In a 350 kg underwater crawler this is the inner side plate of a track unit, and it alone carries the travel motor. From the motor's axis: a 140 mm pilot with six M10 screws on a 157 mm circle, in a solid flange 175 mm across and 16 mm thick that lies on the plate's outer face; three roller axles at 190, 370 and 550 mm forward and 70 mm down; an idler axle 756 mm forward that needs 40 mm of travel; all axles are 20 mm with flats 16 mm apart and must not turn, and cross members from the chassis meet the plate at 215, 470 and 640 mm. The track's inner face runs 110 mm from the line between motor and idler, and pulls with up to 5.2 kN in a plane 54 mm outside the plate; 80 a year.

The track pulls beside the plate and bends it sideways between the motor and the first cross member. Round the bore as little as 46 mm of height is left, but there the motor's flange is screwed flat to the plate and stiffens it. Beyond the flange, the weakest section is at the first roller, where 116 mm of height is left. With 12 mm plate, 5.2 kN x 60 mm to its middle gives 312 N m and 112 MPa. An 8 mm plate would reach 244 MPa. The taut run also pulls 115 mm off the motor's axis, and so bends the plate in its own plane. With the upper run taut, 5.2 kN x 134 mm to the middle of the section at the roller adds 22 MPa at its upper edge, and the direct load 4 MPa. At 138 MPa in all, S355 keeps a factor of 2.6 for shocks and track preload.

The plate is laser-cut. Its rear end is a 200 mm disc, 10 mm inside the track, and its lower edge clears the track by 18 mm. Axle seats have flats 16.3 mm apart that stop rotation; the idler's is drawn out by 40 mm.

Only 2.8 mm of steel remains between the 140.4 mm bore and the screw holes, so these are drilled after cutting.

The model, in CadQuery:

```python
"""Inner beam. x runs forward and y up from the ground under the motor's axis, which lies at y = AXLE_Z."""

import cadquery as cq

CLEAR = {3: 3.4, 5: 5.5, 6: 6.6, 8: 9, 10: 11, 12: 13.5, 16: 17.5, 20: 20.5, 22: 22.5, 32: 32.5}  # clearance holes by thread
TRACK_PITCH = 72
TRACK_LINKS = 31
SPROCKET_TEETH = 10
AXLE_Z = 150
RAIL_R = 110
WHEELBASE = (TRACK_LINKS - SPROCKET_TEETH) * TRACK_PITCH / 2
DRIVE_PILOT = 140
DRIVE_PCD = 157
DRIVE_BOLTS = 6
INNER_T = 12
BEAM_TOP = 190
BEAM_NOSE = [(620, 58), (690, 112), (800, 112), (800, BEAM_TOP)]
BEAM_TAIL_Y = 140
TENSION_TRAVEL = 40
ROLLERS_Y = (190, 370, 550)
ROLLER_D = 80
ROLLER_Z = AXLE_Z - RAIL_R + ROLLER_D / 2
AXLE_D = 20
FLATS = 16
FLATS_PLAY = 0.3


def flats_slot(place, travel=0):
    """The seat of an axle's flats, drawn out into a slot where the axle must slide."""
    d = AXLE_D + FLATS_PLAY
    seat = cq.Workplane("XY", origin=(*place, 0))
    if travel:
        seat = seat.slot2D(travel + d, d)
    else:
        seat = seat.circle(d / 2)
    flats = cq.Workplane("XY", origin=(*place, 0)).rect(travel + 2 * d, FLATS + FLATS_PLAY).extrude(INNER_T)
    return seat.extrude(INNER_T).intersect(flats)


drive = cq.Workplane("XY", origin=(0, AXLE_Z, 0))

part = (
    cq.Workplane("XY")
    .polyline([(0, BEAM_NOSE[0][1]), *BEAM_NOSE, (BEAM_TAIL_Y - 10, BEAM_TOP), (30, AXLE_Z + 90)])
    .close()
    .extrude(INNER_T)
    .edges("|Z")
    .fillet(10)
    .union(drive.circle(RAIL_R - 10).extrude(INNER_T))
    .copyWorkplane(drive)
    .circle((DRIVE_PILOT + 0.4) / 2)
    .cutThruAll()
    .polarArray(DRIVE_PCD / 2, 0, 360, DRIVE_BOLTS)
    .circle(CLEAR[10] / 2)
    .cutThruAll()
)
for y in ROLLERS_Y:
    part = part.cut(flats_slot((y, ROLLER_Z)))
part = part.cut(flats_slot((WHEELBASE, AXLE_Z), TENSION_TRAVEL))

result = part
```
